- Carries a fan behind the rear panel of a server and keeps fingers out of it. It must come off without tools.
- Datum: fan axis on the panel's outer face, seen from behind.
- Fan: 80 x 80 x 38 mm, 0.22 kg, bore 76 mm, hub 38 mm, screw holes 71.5 mm apart. It blows out to the rear.
- Panel: 76 mm opening on the axis. M3 threads for thumb screws lie on a diagonal, the same for both fans: one 58 mm right and 29 mm up, one 58 mm left and 29 mm down.
- The fan's lead enters the panel through an 8 x 14 mm opening, 44.5 mm to one side and 26 mm up. The side differs between left and right fan.
- Room: 66 mm to either side, 42.2 mm down, 44 mm up, 50 mm rearward.
- Needed: 4,000 a year, one design for both sides

I fold a box from 1 mm galvanised steel, open toward the panel, with the finger guard cut into its rear face. Ring slots and lugs make a free outline, which suits the laser.

- **Size:** 100 x 84 x 40 mm. Inside, the width leaves 9 mm beside the fan on both sides, so the lead finds its way whichever side its opening is on.
- **Guard:** ring slots 4.4 mm wide with 2.3 mm webs, crossed by 2.2 mm spokes. The three rings over the blades open about 2,160 mm² of the fan's 3,400 mm².
- **Fan:** two screws through 5 mm holes on a diagonal hold it against the rear face.
- **Lugs:** two, on the diagonal of the panel's threads, with 3.4 mm holes for the thumb screws. Half a turn about the axis changes nothing but the place of two 2.5 mm holes in one wall, so it fits either way up.

The part in CadQuery (millimetres):

```python
"""Fan housing."""

import cadquery as cq

T = 1  # sheet, and its inside bend radius
BEND = 2 * T
SCREW_HOLE = 3.4
FAN_PITCH = 71.5
FAN_SCREW_HOLE = 5
REAR_D = 40
REAR_W = 100
REAR_H = 84
DIAGONAL = [(FAN_PITCH / 2, FAN_PITCH / 2), (-FAN_PITCH / 2, -FAN_PITCH / 2)]
LUGS, RINGS, RING_W, SPOKE = [(58, 29), (-58, -29)], (15.5, 22.2, 28.9, 35.6, 42.3), 4.4, 2.2

x, z, y = REAR_W / 2, REAR_H / 2, -REAR_D


def channel(plane, width, top, length):
    """The rear wall with two opposite sides, bent up from one strip."""
    a = width / 2
    return (
        cq.Workplane(plane)
        .moveTo(-a, top)
        .lineTo(-a, y + BEND)
        .tangentArcPoint((-a + BEND, y), relative=False)
        .lineTo(a - BEND, y)
        .tangentArcPoint((a, y + BEND), relative=False)
        .lineTo(a, top)
        .lineTo(a - T, top)
        .lineTo(a - T, y + BEND)
        .tangentArcPoint((a - BEND, y + T), relative=False)
        .lineTo(-a + BEND, y + T)
        .tangentArcPoint((-a + T, y + BEND), relative=False)
        .lineTo(-a + T, top)
        .close()
        .extrude(length / 2, both=True)
    )


def rear():
    """A workplane on the outside of the rear wall, with z pointing out."""
    return cq.Workplane("XZ", origin=(0, y, 0))


housing = channel("XY", REAR_W, -BEND, REAR_H - 2 * BEND)
housing = housing.union(channel("ZY", REAR_H, 0, REAR_W - 2 * BEND))

lug_x, lug_z = LUGS[0]
lug = (
    cq.Workplane("XY", origin=(0, 0, lug_z - 7))
    .moveTo(x, -6)
    .lineTo(x, -BEND)
    .tangentArcPoint((x + T, -T), relative=False)
    .lineTo(lug_x + 6, -T)
    .lineTo(lug_x + 6, 0)
    .lineTo(x + T, 0)
    .tangentArcPoint((x - T, -BEND), relative=False)
    .lineTo(x - T, -6)
    .close()
    .extrude(14)
)
housing = housing.union(lug).union(lug.rotate((0, 0, 0), (0, 1, 0), 180))

housing = housing.cut(
    cq.Workplane("XZ").pushPoints(LUGS).circle(SCREW_HOLE / 2).extrude(3, both=True)
)
housing = housing.cut(
    cq.Workplane("XY", origin=(0, y / 2, z))
    .pushPoints([(-45, 0), (45, 0)])
    .circle(2.5 / 2)
    .extrude(3, both=True)
)

# The grille: the outermost ring is open at the sides only, the others all round
slots = rear().circle(RINGS[-1] + RING_W / 2).circle(RINGS[-1] - RING_W / 2).extrude(-T)
for s in (1, -1):
    slots = slots.cut(
        rear().polyline([(0, 0), (39 * s, 60 * s), (-39 * s, 60 * s)]).close().extrude(-T)
    )
for r in RINGS[:-1]:
    slots = slots.union(rear().circle(r + RING_W / 2).circle(r - RING_W / 2).extrude(-T))

slots = slots.cut(rear().rect(REAR_W, SPOKE).extrude(-T))
spoke = rear().rect(2 * RINGS[-2] + RING_W + 2, SPOKE).extrude(-T)
for turn in (45, 90, 135):
    slots = slots.cut(spoke.rotate((0, 0, 0), (0, 1, 0), turn))

housing = housing.cut(slots)
housing = housing.cut(rear().pushPoints(DIAGONAL).circle(FAN_SCREW_HOLE / 2).extrude(-T))

result = housing
```
